The cleaned water leaves a pool robot upward through an opening in its lid. Design the guard that fills it.

The lid is 3 mm thick, 5.5 mm at the opening's rear end, and slopes 8.5 degrees there, higher at the front. Measured from the opening's front edge on the centre line, seen from above, the opening is 104 mm long. It is 78 mm wide at the front, 81.5 mm at 45 mm back and 66 mm at the rear, with corner radii of 19 mm in front and 22 mm behind. Its walls are vertical.

14 cubic metres of water pass each hour. If the guard clogs, 0.05 bar pushes it outward with about 40 N. A 12 mm test finger must not get through. It sits in full sun on the most visible face, in chlorinated water, and goes in from above in one push. Yearly need: 60,000.

A visible piece in the sun that must let water through and keep fingers out: ASA, injection moulded.

Eleven upright louvres, about 2 mm thick at 8.6 mm pitch, leave gaps under 7 mm, well below the 12 mm finger. They stand vertical, so the jet goes straight up and the mould opens along them. An inner ring ties them together and cuts the free span in the middle to about 60 mm. The grid is 8 mm deep below the lid's face.

A lip 1.2 mm thick laps the lid by 2 mm all round, hides the edge of the opening and stops the piece at its depth. The mould parts along this sloping lip.

Two barbs, each 8 mm long, reach 0.5 mm under the lid's edge at the sides. With the guard clogged each holds 20 N. Their level tops meet the sloping lid at one end first, and the wall behind them can give, so this hold needs a test. Two small slides form them.

Across the barbs the piece is 1 mm wider than the opening, and 1.5 mm at their rear ends, where the opening narrows. Louvres that ran on to the wall would stand as struts right behind them: to give even 1 mm they would have to bow about 5 mm sideways. So the six louvres nearest the barbs end at the inner ring. That frees 58 mm of the outer wall on each side, which springs in by 0.7 mm at about 1.5 % strain, so that the piece goes in with one push; with five it would be 50 mm and over 2 %. The gap left between wall and ring, about 7 mm, still stops the finger.

CAD program (CadQuery, mm):

```python
"""Outlet grille. x: to the right as seen from behind, y: forward, z: up. The opening's front edge is at y = -5, where the lid's face is at z = 260.25."""

import math
import cadquery as cq


def both(half):
    """A symmetric outline from its right half."""
    return [*half, *((-p[0], *p[1:]) for p in reversed(half) if p[0])]


WALL = 3
DRAFT = 0.6
FAR = 500  # beyond everything, for trimming
OUTLET = (261, 0.15)
GRILLE = both([(33, -109, 22), (41.5, -50, 150), (39, -5, 19)])
LOUVRES, LOUVRE_PITCH, GRILLE_DEPTH = 11, 8.6, 8
SPRING_HALF = 25  # louvres this near the barbs' middle end at the inner ring, so that the outer wall can spring in
HEIGHT = 30  # of the untrimmed walls and louvres, down from the top plane


def level(plane, y):
    return plane[0] + plane[1] * y


middle, top = (GRILLE[0][1] + GRILLE[2][1]) / 2, level(OUTLET, 0) + 2
narrowing = HEIGHT * math.tan(math.radians(DRAFT))


def outline(workplane, inset=0):
    """The grille's rounded outline, moved inward by inset."""
    points = [cq.Vector(x, y) for x, y, _ in GRILLE]
    for k, here in enumerate(points):
        a = (here - points[k - 1]).normalized()
        b = (points[(k + 1) % len(points)] - here).normalized()
        along = a + b
        tip = here + cq.Vector(-along.y, along.x) * (inset / (1 + a.dot(b)))
        radius = GRILLE[k][2] - inset
        half = math.acos(a.dot(b)) / 2
        reach = radius * math.tan(half)
        start, end = tip - a * reach, tip + b * reach
        mid = tip + (b - a).normalized() * (radius * (1 / math.cos(half) - 1))
        workplane = workplane.lineTo(start.x, start.y) if k else workplane.moveTo(start.x, start.y)
        workplane = workplane.threePointArc(mid, end)
    return workplane.close()


def prism(inset, narrowing=0):
    """The outline extended down from the top plane, narrowing on its way."""
    foot = outline(cq.Workplane("XY", origin=(0, 0, top)), inset)
    if not narrowing:
        return foot.extrude(-HEIGHT)
    return outline(foot.workplane(offset=-HEIGHT), inset + narrowing).loft(ruled=True)


def rim(outer, inner, narrowing=narrowing):
    """A wall round the outline, between two insets, that thins as it leaves the top plane."""
    return prism(outer, narrowing).cut(prism(inner, -narrowing))


def louvre(y):
    return (
        cq.Workplane("XY", origin=(0, y, top))
        .rect(120, 2.2)
        .workplane(offset=-HEIGHT)
        .rect(120 - 2 * narrowing, 2.2 - 2 * narrowing)
        .loft(ruled=True)
        .intersect(prism(10 if abs(y - GRILLE[1][1]) < SPRING_HALF else 1))
    )


def layer(low, high):
    """The space between two heights over the outlet's sloping face."""
    back, front = level(OUTLET, -FAR), level(OUTLET, FAR)
    return (
        cq.Workplane("YZ")
        .polyline([(-FAR, back + low), (FAR, front + low), (FAR, front + high), (-FAR, back + high)])
        .close()
        .extrude(FAR, both=True)
    )


def grille_barbs():
    (x0, y0, _), (x1, y, radius), (x2, y2, _) = GRILLE[:3]
    # where the side's large arc crosses y
    a, b = math.atan2(x1 - x0, y - y0), math.atan2(x1 - x2, y2 - y)
    to_centre, lean = radius / math.cos((a + b) / 2), (a - b) / 2
    x = x1 - to_centre * math.cos(lean) + math.sqrt(radius**2 - (to_centre * math.sin(lean)) ** 2)
    z = level(OUTLET, y) - WALL - 1.1
    return (
        cq.Workplane("XZ", origin=(0, y + 4, 0))
        .polyline([(x - 1, z), (x + 0.5, z), (x + 0.5, z - 0.5), (x - 0.5, z - 3), (x - 1, z - 3)])
        .close()
        .extrude(8)
        .mirror("YZ", union=True)
    )


grille = rim(0, 2.4).union(rim(9, 11.2))
for k in range(LOUVRES):
    grille = grille.union(louvre(middle + LOUVRE_PITCH * (k - (LOUVRES - 1) / 2)))
grille = grille.intersect(layer(-GRILLE_DEPTH, 0.6))
grille = grille.union(rim(-2, 1.5, 0).intersect(layer(0, 1.2)))
grille = grille.union(grille_barbs())

result = grille
```
